- Base of a wedge-shaped floor toy for cats; carries cells, drive and top. 100,000 a year, indoors.
- Datum: floor, and the upright axis where the two flat sides meet. The sides run 23.5° either side of the middle (y).
- Top shell: meets at 61.5 mm height, back radius 173. Its three 5.8 mm spigots end at 94.5 mm height, at (0, 32) and (±51.1, 150.1); 2.9 mm screws from below.
- Side panels: a flange 1.7 thick, its front 2.5 behind the face.
- Gearbox: underside at 52.5 mm, 5.8 mm spigots 1.5 long at (28.5, 98.8) and (-12.3, 116.6), screwed from below. Its ear, with a 10.7 mm hole, rests at 61.5 mm round the right rear post.
- A tube 33 mm across enters from the right face, axis at 32 mm height and 130.5 mm along the face from the datum axis; it ends 50 mm behind the face.
- Three LR6 cells side by side, changed from below; contacts and springs bring their length to 57.3 mm.
- Battery door: 75.8 x 47 x 1.7, flush with the underside. Two tabs 8 mm wide hook in at the end toward the tip; a 2.2 mm screw, its head sunk in a cup, holds the other end.
- Three stick-on feet, 11 x 2.
- A paw presses with 10 N.

At this volume the whole base is one ABS moulding, with 2.2 mm walls and half a degree of draft.

The tube on the right comes down to about 15 mm above the floor, and a bay for cells needs more than that. The bay therefore lies along the left face: 57.3 x 44.2 mm and 16.9 mm high. One gearbox post stands on its roof, the other on the floor.

The top's posts rise to 96 mm, 1.5 mm past the spigot ends, so each spigot drops into a socket. Solid posts would sink the surface, so they are cored from below to a 1.5 mm wall. A 2 mm floor near the top takes the screw head. Gussets 2 mm thick at the foot brace the posts, and those at the right rear end at 61.5 mm to carry the gearbox's ear.

Rims 6.8 mm wide frame the panels, with short ribs behind their flanges. A lip 1.8 mm high lines up the back seam. The feet are sunk 1 mm and cover the wells of the top's three screws.

The part in build123d (millimetres):

```python
"""Bottom shell. Origin on the floor."""

from functools import cache
from math import cos, radians, sin, sqrt, tan
from build123d import *

HALF = 23.5  # half the tip angle
BACK_R, TIP_R = 173, 6
HALF_H, FOOT_H = 58.5, 3
BULGE_R, BULGE_DROP = 600, 14  # the back's profile: an arc whose centre lies past the seam
EDGE_R, BREAK_R = 17, 1.2  # back to top; the rims' outer edge
RIM = 6.8
PROUD = 0.3
WALL, DRAFT, GAP = 2.2, 0.5, 0.1
LIP_T, LIP_H, LIP_ARC = 1, 1.8, 40  # locating lip in the back seam
RIB_ALONG, RIB_L, RIB_T, RIB_H = (42, 70, 92, 118, 143), 6, 1.3, 4.2  # behind the panels' flanges
SEAM = FOOT_H + HALF_H
SIN, COS = sin(radians(HALF)), cos(radians(HALF))
FOOT_D, PAD_D, PAD_T, PAD_SUNK = 13.5, 11, 2, 1
TIP_POST_Y, REAR_POST = 32, (158, 13)  # along, deep
POST_TOP = 96  # above the seam, so that the top shell's bosses can be cored
POST_D, WELL_D, POST_FLOOR = 9.8, 6.8, 2
SPIGOT_D, SPIGOT_H = 5.8, 1.5
GUSSET_L, GUSSET_T = 8, 2
SMALL_SCREW = (2.2, 8, 4.2, 1.8)
BIG_CLEAR = 3.2
SMALL_PILOT = 1.75
SMALL_BOSS = 5
FLANGE_DEEP = 2.5
FLANGE_T = 1.7
HOLE_ALONG = 130.5
CRANK_Y = HOLE_ALONG / COS
BOX_H = 9
BOX_SPLIT = 2
BOX_POSTS = [(43.5, -28.5), (-1, -28.5)]
RING_T = 2
CELL_D = 14.3
CELL_L = 50.3
CELL_PITCH = 14.6
BAY_AT, BAY_W, BAY_H, BAY_T, BAY_R = (97.5, 30.2), 44.2, 16.9, 1.6, 3.5
CRADLE_X, CRADLE_T, CRADLE_DEEP = 9, 1.2, 4.5  # well behind the springs' free ends, and clear of the gearbox screw's well
DOOR_T, DOOR_W, DOOR_FRONT, DOOR_REAR, DOOR_GAP = 1.7, 47, 7, 11.5, 0.2
TAB_Y = 12
TAB_W = 8
TAB_WINDOW = 4.8
DOOR_SCREW, CUP_D, CUP_DEEP = 5.5, 7.4, 1.9  # the screw's head lies sunk in a cup
DISH_AT, DISH, DISH_DEEP = 16.5, (24, 13), 3.2
STRIP_T = 0.3
CONTACT_W = 10
DOME_H = 0.9
SPRING_L = 5.5
TAG_W = 3
LUG_Y = 2.5
GROOVE, GROOVE_LIP = 0.5, 1.2
BAY_L = CELL_L + SPRING_L + DOME_H + 2 * STRIP_T
CELL_Z, PLINTH_H = DOOR_T + GAP + CELL_D / 2, DOOR_T + BAY_T
DOOR_X = (-BAY_L / 2 - DOOR_FRONT, BAY_L / 2 + DOOR_REAR)
ADD, CUT = Mode.ADD, Mode.SUBTRACT
LOW = (Align.CENTER, Align.CENTER, Align.MIN)
LEFT = Plane((0, 0, SEAM), x_dir=(-SIN, COS, 0), z_dir=(-COS, -SIN, 0))
RIGHT = Plane((0, 0, SEAM), x_dir=(SIN, COS, 0), z_dir=(COS, -SIN, 0))
HUB = Pos(0, CRANK_Y, SEAM)
BOX = HUB * Rot(0, 0, -HALF)


def plan(side, along, deep):
    """x and y of a point behind the left (-1) or right (1) face."""
    return side * (along * SIN - deep * COS), along * COS + deep * SIN


def lean(height):
    """What the draft takes from a side over that height."""
    return abs(height) * tan(radians(DRAFT))


def up(z):
    return Plane.XY.offset(z)


def rod(d, z0, z1, mode=ADD):
    with Locations((0, 0, (z0 + z1) / 2)):
        Cylinder(d / 2, abs(z1 - z0), mode=mode)


def peg(d, root, tip, mode=ADD):
    """A drafted boss or core pin, d across at its tip."""
    radii = (d / 2 + lean(tip - root), d / 2)
    with Locations((0, 0, (root + tip) / 2)):
        Cone(*(radii if tip > root else radii[::-1]), abs(tip - root), mode=mode)


def lead_in(d, z, inward, size=0.3):
    """Chamfers the mouth of a hole that runs from z toward inward (1 or -1)."""
    radii = (d / 2 + size, d / 2 - size)
    with Locations((0, 0, z + inward * size)):
        Cone(*radii[::inward], 2 * size, mode=CUT)


def drafted(sketch, root, tip, taper=DRAFT):
    """The sketch drawn from z = root up or down to z = tip, narrowing as it goes."""
    with BuildPart() as prism:
        extrude(sketch, amount=abs(tip - root), taper=taper)
    return Pos(0, 0, root) * (prism.part if tip > root else prism.part.mirror(Plane.XY))


def block(length, width, root, tip):
    """A drafted rib or core, length x width at its tip."""
    with BuildSketch() as base:
        Rectangle(length + 2 * lean(tip - root), width + 2 * lean(tip - root))
    return drafted(base.sketch, root, tip)


BAY = Location((*plan(-1, *BAY_AT), FOOT_H), (0, 0, 90 + HALF))
SHELL_POSTS = [(0, TIP_POST_Y), plan(-1, *REAR_POST), plan(1, *REAR_POST)]
GEARBOX_POSTS = [tuple((BOX * Pos(p)).position)[:2] for p in BOX_POSTS]
GEARBOX_POST_ROOTS = (FOOT_H, FOOT_H + BAY_H)  # one stands on the floor, one on the bay's roof
CONTACT_ROWS = [(CELL_PITCH / 2, CONTACT_W + CELL_PITCH, TAG_W), (-CELL_PITCH, CONTACT_W, TAG_W + 2 * LUG_Y)]  # y, width, width over the tags: bridge, terminal


def side_profile(inset):
    """Half the wedge's side, from the apex and the seam."""
    with BuildSketch() as profile:
        with Locations((BACK_R - sqrt(BULGE_R**2 - BULGE_DROP**2), -BULGE_DROP)):
            Circle(BULGE_R - inset)
        Rectangle(2 * BACK_R, HALF_H - inset, align=Align.MIN, mode=Mode.INTERSECT)
        fillet(profile.vertices().group_by(Axis.Y)[-1].sort_by(Axis.X)[-1], EDGE_R - inset)
    return profile.sketch


def panel_outline(inset):
    with BuildSketch() as outline:
        add(side_profile(inset))
        mirror(about=Plane.XZ)
    return outline.sketch


@cache
def wedge(inset):
    """The solid upper half of the wedge, from the seam."""
    deep = inset - PROUD
    with BuildPart() as half:
        with BuildSketch() as triangle:
            Polygon((0, deep / SIN), plan(1, 1.3 * BACK_R, deep), plan(-1, 1.3 * BACK_R, deep), align=None)
            fillet(triangle.vertices().sort_by(Axis.Y)[0], TIP_R - deep)
        extrude(amount=HALF_H + 1, taper=DRAFT)
        revolve(Plane.XZ * side_profile(inset), Axis.Z, mode=Mode.INTERSECT)
    return half.part


def panel_windows(reach):
    """The room of both panels, about the seam, out to reach in front of the faces."""
    with BuildPart() as windows:
        for face in (LEFT, RIGHT):
            with BuildSketch(Plane(face.z_dir * -(TIP_R + 1), face.x_dir, face.z_dir)):
                add(panel_outline(RIM))
            extrude(amount=TIP_R + 1 + reach)
    return windows.part


@cache
def half_shell():
    """What both shells share, from the seam up: top, back, and the rims that frame the panels."""
    with BuildPart() as shell:
        add(wedge(0))
        flanks = [f for f in shell.faces() if abs(f.normal_at().Z - sin(radians(DRAFT))) < 1e-4]
        rounded = [e for f in flanks for e in f.edges() if sum(e in g.edges() for g in flanks) == 1 and e.center().Z > 1]
        fillet(rounded, BREAK_R)
        add(wedge(WALL), mode=CUT)
        add(panel_windows(2), mode=CUT)
    return shell.part


def flange_ribs():
    """Short ribs under the top face that stand square behind the panels' flanges."""
    deep = FLANGE_DEEP + FLANGE_T + GAP + RIB_L / 2
    with BuildPart() as ribs:
        with Locations(*[Location(plan(side, along, deep), 90 - side * HALF) for side in (-1, 1) for along in RIB_ALONG]):
            add(block(RIB_T, RIB_L, HALF_H - WALL / 2, HALF_H - WALL - RIB_H))
        chamfer(ribs.edges().group_by(Axis.Z)[0].filter_by(lambda edge: edge.length < RIB_L / 2), 0.8)
    return ribs.part


def seam_lip(inner, outer, z0, z1, arc):
    with BuildPart() as lip:
        with BuildSketch(Plane.XZ.rotated((0, 0, 90 - arc / 2))):
            Polygon((inner, z0), (outer, z0), (outer, z1), (inner, z1), align=None)
        revolve(axis=Axis.Z, revolution_arc=arc)
    return lip.part


@cache
def bay_body(grow):
    """The battery bay's outside, with the plinth over the door and the backs of finger dish and screw cup; grow is its wall."""
    with BuildPart() as bay:
        add(block(BAY_L + 2 * grow, BAY_W + 2 * grow, 0.5, BAY_H + grow))
        fillet(bay.edges().group_by(Axis.Z)[-1].filter_by(Axis.X), BAY_R + grow)
        with BuildSketch(up(0.5)):
            with Locations((sum(DOOR_X) / 2, 0)):
                RectangleRounded(DOOR_X[1] - DOOR_X[0] + 2 * grow + 2 * DOOR_GAP, DOOR_W + 2 * grow + 2 * DOOR_GAP, 2 + grow)
        extrude(amount=DOOR_T + grow - 0.5)
        with BuildSketch(up(0.5)):
            with Locations((BAY_L / 2 + DISH_AT, 0)):
                SlotOverall(DISH[0] + 2 * grow, DISH[1] + 2 * grow, rotation=90)
        extrude(amount=DISH_DEEP + grow - 0.5, taper=20)
        with Locations((BAY_L / 2 + DOOR_SCREW, 0)):
            peg(CUP_D + 2 * DOOR_GAP + 2 * grow, 0.5, DOOR_T + CUP_DEEP + grow)
    return bay.part


def bay_room():
    """The hollow of the bay: cradles, grooves for the contacts, the door's recess and the finger dish."""
    with BuildPart() as room:
        add(block(BAY_L - 2 * GROOVE - 2 * GROOVE_LIP, BAY_W, 0, BAY_H))
        fillet(room.edges().group_by(Axis.Z)[-1].filter_by(Axis.X), BAY_R)
        with BuildPart(mode=CUT):
            with Locations((-CRADLE_X, 0), (CRADLE_X, 0)):
                add(block(CRADLE_T, BAY_W + 2, BAY_H + 1, BAY_H - CRADLE_DEEP))
            with Locations(*[(0, k * CELL_PITCH, CELL_Z) for k in (-1, 0, 1)]):
                Cylinder(CELL_PITCH / 2, BAY_L, rotation=(0, 90, 0), mode=CUT)
        for end in (Rot(0, 0, 0), Rot(0, 0, 180)):
            for y, width, tags in CONTACT_ROWS:
                with Locations(end * Pos(GROOVE / 2 - BAY_L / 2, y)):
                    add(block(GROOVE, width + 0.3, 0, BAY_H))
                with Locations(end * Pos(GROOVE / 2 + GROOVE_LIP - BAY_L / 2, y)):
                    add(block(2 * GROOVE_LIP, width - 2 * GROOVE_LIP, 0, BAY_H))
                with Locations(end * Pos(0.5 - BAY_L / 2, y, BAY_H)):
                    Box(1, tags + 0.6, BAY_T, align=LOW)
        with BuildSketch():
            with Locations((sum(DOOR_X) / 2, 0)):
                RectangleRounded(DOOR_X[1] - DOOR_X[0] + 2 * DOOR_GAP, DOOR_W + 2 * DOOR_GAP, 2)
        extrude(amount=DOOR_T)
        with Locations(*[(DOOR_X[0] - DOOR_GAP + TAB_WINDOW / 2, y) for y in (-TAB_Y, TAB_Y)]):
            Box(TAB_WINDOW, TAB_W + 2 * DOOR_GAP, PLINTH_H, align=LOW)
        with BuildSketch():
            with Locations((BAY_L / 2 + DISH_AT, 0)):
                SlotOverall(*DISH, rotation=90)
        extrude(amount=DISH_DEEP, taper=20)
        with Locations((BAY_L / 2 + DOOR_SCREW, 0)):
            peg(CUP_D + 2 * DOOR_GAP, 0, DOOR_T + CUP_DEEP)
            peg(SMALL_PILOT - 0.15, 0, CUP_DEEP + SMALL_SCREW[1] + 2)
    return room.part


def post_well(root, top):
    """Cores a post from below, and leaves a floor for the screw and a seat for the spigot."""
    peg(WELL_D, root, top - SPIGOT_H - POST_FLOOR, CUT)
    rod(BIG_CLEAR, top - SPIGOT_H - POST_FLOOR, top, CUT)
    rod(SPIGOT_D + 0.2, top - SPIGOT_H, top, CUT)
    lead_in(SPIGOT_D + 0.2, top, -1)


sole, deck = PAD_T - PAD_SUNK, SEAM - BOX_H
inside = Pos(0, 0, SEAM) * wedge(WALL / 2).mirror(Plane.XY)
gussets = [(SHELL_POSTS[0], a) for a in (45, 135)]
gussets += [(plan(side, *REAR_POST), 90 + side * a) for side in (-1, 1) for a in (-HALF, 90 - HALF)]
with BuildPart() as shell:
    with Locations((0, 0, SEAM)):
        add(half_shell().mirror(Plane.XY))
        add(seam_lip(BACK_R - WALL + GAP / 2, BACK_R - WALL + LIP_T, -0.5, LIP_H, LIP_ARC))
        add(flange_ribs().mirror(Plane.XY))
    with BuildPart():  # feet
        with Locations(*SHELL_POSTS):
            peg(FOOT_D, EDGE_R, sole)
        add(inside, mode=CUT)
    with BuildPart():  # gussets; those at the right rear carry the gearbox's ear
        with Locations(*[Location(at, angle) * Pos(GUSSET_L / 2, 0) for at, angle in gussets]):
            add(block(GUSSET_L - lean(HALF_H), GUSSET_T - 2 * lean(HALF_H), FOOT_H, SEAM + BOX_SPLIT - RING_T))
        add(inside, mode=Mode.INTERSECT)
    with Locations(BAY):
        add(bay_body(BAY_T))
        with Locations((BAY_L / 2 + DOOR_SCREW, 0)):
            peg(SMALL_BOSS - 0.4, DOOR_T, CUP_DEEP + SMALL_SCREW[1] + 0.5)
            with Locations((-DOOR_SCREW / 2, 0)):
                add(block(DOOR_SCREW - 1, 2.4, DOOR_T, CUP_DEEP + SMALL_SCREW[1] + 0.5))
        add(bay_room(), mode=CUT)
    with Locations(*SHELL_POSTS):
        peg(POST_D, FOOT_H, POST_TOP)
        post_well(sole, POST_TOP)
        rod(PAD_D + 0.3, sole, PAD_T, CUT)
    for at, root in zip(GEARBOX_POSTS, GEARBOX_POST_ROOTS):
        with Locations(at):
            peg(POST_D, root + 0.5, deck)
            post_well(root, deck)

result = shell.part
```
